- Links shoulder and elbow of a small desktop robot arm. Datum: the shoulder axis, and the plane of the faces that it runs against.
- Two parallel servo outputs, 65.5 mm apart, both rise from the same side of that plane.
- On each output sits a horn: hub 7 mm in diameter, from 5 to 9.7 mm above the plane; two arms, 16 mm overall, 4.5 mm wide, 1.5 mm thick, flush with the hub's top; screw holes 5.7 mm either side of the axis.
- Round each output the servo's raised cap reaches 4.4 mm above the plane and 8.75 mm from the axis. It turns relative to this link.
- The M2.5 centre screws must be reached from the outside.
- Moment: up to 0.16 N m at the shoulder, less at the elbow.
- Dry rooms up to 35 °C; 150 a year.

Strength is no problem here: in the beam's middle, 17 mm deep, 0.16 N m gives under 1 MPa, even if only the printed skin carries it. What matters is driving both ends without slack and reaching the screws.

Each end is a 26 mm hub, 20 mm thick, standing 0.4 mm off its neighbour. The horn drops in from outside and its arms lie in a slot with 0.15 mm of room, which places it but alone would let it turn about 1.5° each way. The two 1.5 mm screws take out that slack, so they must be tight: they clamp the horn, and should it slip, they bear in its 1.6 mm holes after 0.5°, before the slot's walls do. Even if they carry the whole 0.16 N m, 11.4 mm apart, that is only 14 N on each. A dished opening, 7 mm deep, leads the screwdriver to the centre screw. On the servo's side, a round recess of 9.15 mm radius clears the turning cap.

The link is printed in PLA on its back, so that the layers run from hub to hub; the two recesses need support. The beam between the hubs is bowed, 18 mm thick, with bevelled outer edges.

CAD program (FreeCAD, mm):

```python
"""Upper arm."""

import FreeCAD as App
import Part
from FreeCAD import Vector

PILOT = {1.5: 1.2, 2.2: 1.7, 2.9: 2.3, 3: 2.4}  # for tapping screws
CAP_TOP = 10
SMALL_CAP_D = 5.5
SMALL_CAP_X = 6
HORN_TOP = 15.3
HORN_T = 1.5
HORN_HUB = 7
HORN_L = 16
HORN_TIP = 4.5
HORN_HOLE_X = 5.7
HORN_HOLES = [(-HORN_HOLE_X, 0), (HORN_HOLE_X, 0)]
HORN_ROOM = 0.15
SEAT = 5.6  # a servo's lugs lie this far behind the face that its output passes through
UPPER_L, HUB_D, HUB_T, HUB_GAP = 65.5, 26, 20, 0.4
DISH_D, DISH_DEPTH, HORN_SKEW = 21.5, 7, -10
BEAM_T, BEAM_BEVEL = 18, 3.5


def horn_prism(room, z0, z1):
    """A horn's outline with room around it, extruded from z0 to z1."""
    hub = Part.makeCylinder(HORN_HUB / 2 + room, z1 - z0, Vector(0, 0, z0))
    r = HORN_TIP / 2 + room
    x = (HORN_L - HORN_TIP) / 2
    outline = Part.Wire([
        Part.LineSegment(Vector(-x, -r, z0), Vector(x, -r, z0)).toShape(),
        Part.Arc(Vector(x, -r, z0), Vector(x + r, 0, z0), Vector(x, r, z0)).toShape(),
        Part.LineSegment(Vector(x, r, z0), Vector(-x, r, z0)).toShape(),
        Part.Arc(Vector(-x, r, z0), Vector(-x - r, 0, z0), Vector(-x, -r, z0)).toShape(),
    ])
    arms = Part.Face(outline).extrude(Vector(0, 0, z1 - z0))
    return hub.fuse(arms)


HORN_SEAT = HORN_TOP - HORN_T - SEAT  # where a horn's arms lie in a hub


def beam_outline(lower, upper, z):
    """Between two arcs from hub to hub, each given by its offset at the hubs and in the middle."""
    a = Vector(0, lower[0], z)
    b = Vector(UPPER_L, lower[0], z)
    c = Vector(UPPER_L, upper[0], z)
    d = Vector(0, upper[0], z)
    return Part.Wire([
        Part.Arc(a, Vector(UPPER_L / 2, lower[1], z), b).toShape(),
        Part.LineSegment(b, c).toShape(),
        Part.Arc(c, Vector(UPPER_L / 2, upper[1], z), d).toShape(),
        Part.LineSegment(d, a).toShape(),
    ])


face = HUB_GAP + HUB_T

# Curved beam with bevelled edges
bevel_z = HUB_GAP + BEAM_T - BEAM_BEVEL
beam = Part.Face(beam_outline((12.5, 4), (-9, -13), HUB_GAP)).extrude(
    Vector(0, 0, BEAM_T - BEAM_BEVEL)
)
bevel = Part.makeLoft(
    [
        beam_outline((12.5, 4), (-9, -13), bevel_z),
        beam_outline((7, 1), (-3, -7), HUB_GAP + BEAM_T),
    ],
    True,
    True,
)
body = beam.fuse(bevel)

hub = Part.makeCylinder(HUB_D / 2, HUB_T, Vector(0, 0, HUB_GAP))
top_edges = [e for e in hub.Edges if e.BoundBox.ZMin > HUB_GAP + HUB_T / 2]
hub = hub.makeChamfer(0.4, top_edges)
dish = Part.makeCone(
    HORN_HUB / 2 + 1, DISH_D / 2, DISH_DEPTH, Vector(0, 0, face - DISH_DEPTH)
)
# Room for the servo's cap, the horn's hub and the horn's two screws
cap = Part.makeCylinder(SMALL_CAP_X + SMALL_CAP_D / 2 + 0.4, CAP_TOP - SEAT + 0.6)
bore = Part.makeCylinder(HORN_HUB / 2 + HORN_ROOM, face)
screws = [Part.makeCylinder(PILOT[1.5] / 2, face, Vector(x, y, 0)) for x, y in HORN_HOLES]

cuts = [
    dish,
    horn_prism(HORN_ROOM, HORN_SEAT, face),
    horn_prism(0.9, HORN_SEAT + HORN_T, face),
    cap,
    bore,
    *screws,
]

for x in (0, UPPER_L):
    body = body.fuse(hub.translated(Vector(x, 0, 0)))
    for tool in cuts:
        turned = tool.rotated(Vector(0, 0, 0), Vector(0, 0, 1), HORN_SKEW)
        body = body.cut(turned.translated(Vector(x, 0, 0)))

result = body.removeSplitter()
Part.show(result)
```
